Each of the twelve slots in a servo motor's stator needs a lining between the copper coils and the iron.

- Slot: straight-sided, from 45 to 55.5 mm off the motor's axis; 11.7 wide at the inner end and 17.3 at the outer, outer corners R1.3.
- Stack: 112 long, with a 2 mm plastic insulator on each end that has the same slot.
- A flat wedge, 11 wide and 1 thick, closes the slot's inner end after winding.
- Supply: 750 V DC bus.
- Thermistors stop the motor when the winding reaches 130 °C.
- The lining goes in endwise before the coils are wound, and resin fixes it afterwards.
- 14,400 a year.

Copper space is worth more than film here, so the liner is thin: 0.3 mm of PET, ample against 750 V and good for the 130 °C at which the motor stops. A moulded liner would need thicker walls to fill.

It is die cut as a flat strip and folded hot to the slot's shape, with outer corners of R1.3 so that it lies against the iron. At 116 mm it covers the stack and both end insulators, so no bare edge of iron shows where they meet.

The side facing the rotor stays open for winding. The legs run to 45.1 mm from the axis, just short of the slot's end, and pass beside the wedge. The wedge therefore sits between the two legs and closes the lining.

CAD program (build123d, mm):

```python
"""Slot liner."""

import math
from build123d import *

CORE_DRAFT = 2
SHEET = 0.5
SHEETS = 224
STACK_L = SHEET * SHEETS
SLOTS = 12
TOOTH_W = 12
SLOT_TOP = 45
SLOT_BOTTOM = 55.5
SLOT_R = 1.3
LINER_T = 0.3
INSULATOR_T = 2
WINDING_L = STACK_L + 2 * INSULATOR_T


def lean(height, angle=CORE_DRAFT):
    return height * math.tan(math.radians(angle))


def outline(points, plane=Plane.XY):
    with BuildSketch(plane) as sketch:
        with BuildLine():
            Polyline(*[p[:2] for p in points], close=True)
        make_face()
        for x, y, radius in (p for p in points if len(p) == 3):
            fillet(sketch.vertices().sort_by_distance((x, y, 0))[0], radius)
    return sketch.sketch


HALF_SLOT = 180 / SLOTS


def slot_half(radius):
    """Half the slot's width, at that distance along its middle line."""
    return lean(radius, HALF_SLOT) - TOOTH_W / 2 / math.cos(math.radians(HALF_SLOT))


LINER_TOP = SLOT_TOP + 0.1  # the liner laps over the edges of the wedge

slant = math.radians(HALF_SLOT)
tip, corner = (LINER_TOP, slot_half(LINER_TOP)), (SLOT_BOTTOM, slot_half(SLOT_BOTTOM), SLOT_R)
inner_tip = (tip[0] + LINER_T * math.sin(slant), tip[1] - LINER_T * math.cos(slant))
inner_corner = (SLOT_BOTTOM - LINER_T, slot_half(SLOT_BOTTOM - LINER_T) - LINER_T / math.cos(slant), SLOT_R - LINER_T)
half = [corner, tip, inner_tip, inner_corner]
with BuildPart() as liner:
    extrude(outline([*half, *[(p[0], -p[1], *p[2:]) for p in half[::-1]]]), amount=WINDING_L, dir=(0, 0, 1))

result = liner.part
```
